First gear of a small toy drive, on the motor's shaft.

- Motor shaft: 0.8 mm, standing 4 mm out of the can, with a straight knurl 0.88 mm over its ridges. The knurl is 3 mm long and ends 0.3 mm short of the tip. The motor's nose takes the first 0.5 mm and must not be rubbed.
- It drives a PA6 gear with 27 teeth, module 0.3, 20° pressure angle, profile shift −0.4, face 1.1 mm, on 5.4 mm centres. The ratio is 3:1.
- The gear's face lies 0.9 to 2.0 mm from the can.
- Speed 15,000 rpm, up to 17,800 without load. Torque at stall about 0.3 mN·m, before gear losses. Both directions.
- It must not creep or slip on the shaft. It is fitted on the bench, before the motor goes in.
- 400,000 a year.

A ratio of 3:1 against 27 teeth means nine teeth. That few would be undercut at the root, so the profile is shifted out by 0.4 module, which matches the gear's −0.4 and keeps the centres at 5.4 mm. The tips are topped slightly, to 0.9 module.

I mould it in acetal, which runs quietly on PA6 and needs no cutting at this size.

The gear uses only 1.1 mm of face, but the pinion is 3.3 mm long. The rest is grip on the knurl. It starts 0.2 mm clear of the motor's nose and ends flush with the shaft, so a flat ram sets its position. The bore is 0.79 mm, a press of 0.09 on the ridges, and 0.7 mm of plastic remains between the bore and the tooth roots. Both ends of the bore have a 0.1 mm chamfer.

The part in build123d (millimetres):

```python
"""Pinion. Its end toward the motor lies on z = 0, 0.7 mm from the can; z points to the shaft's tip."""

import functools
import math
from build123d import *

SIDES = (1, -1)  # left, right
PLAY = 0.1  # chamfer at each end of the bore
END_PLAY = 0.2  # beside what turns
MODULE = 0.3
PINION_TEETH = 9
SHIFT = 0.4
BACKLASH = 0.06
PRESSURE_ANGLE = 20
MOTOR_SHAFT_OUT = 4
MOTOR_NOSE = 0.5
PINION_LENGTH, PINION_BORE = MOTOR_SHAFT_OUT - MOTOR_NOSE - END_PLAY, 0.79  # a flat ram presses it on until it meets the shaft's end


@functools.cache
def gear_outline(teeth):
    """Involute teeth, one of them on +x. Pinions are shifted out against undercut and topped; their gears are shifted in."""
    shift, addendum = (SHIFT, 0.9) if teeth == PINION_TEETH else (-SHIFT, 1)
    alpha, pitch = math.radians(PRESSURE_ANGLE), MODULE * teeth / 2
    base, root, tip = pitch * math.cos(alpha), pitch + MODULE * (shift - 1.25), pitch + MODULE * (shift + addendum)
    thick = MODULE * (math.pi / 2 + 2 * shift * math.tan(alpha)) - BACKLASH / 2

    def flank(r, tooth, hand):
        roll = math.acos(min(base / r, 1))
        angle = 2 * math.pi * tooth / teeth + hand * (thick / (2 * pitch) + math.tan(alpha) - alpha - math.tan(roll) + roll)
        return r * math.cos(angle), r * math.sin(angle)

    with BuildSketch() as outline:
        with BuildLine():
            for tooth in range(teeth):
                for hand in SIDES:
                    Line(flank(root, tooth, hand), flank(base, tooth, hand))
                    ThreePointArc(*(flank(r, tooth, hand) for r in (base, (base + tip) / 2, tip)))
                Line(flank(tip, tooth, -1), flank(tip, tooth, 1))
                Line(flank(root, tooth, 1), flank(root, tooth + 1, -1))
        make_face()
    return outline.sketch


with BuildPart() as pinion:
    extrude(gear_outline(PINION_TEETH), amount=PINION_LENGTH)
    with Locations((0, 0, PINION_LENGTH)):
        Hole(PINION_BORE / 2)
    chamfer(pinion.edges().filter_by(GeomType.CIRCLE).sort_by(SortBy.LENGTH)[-2:], PLAY)

result = pinion.part
```
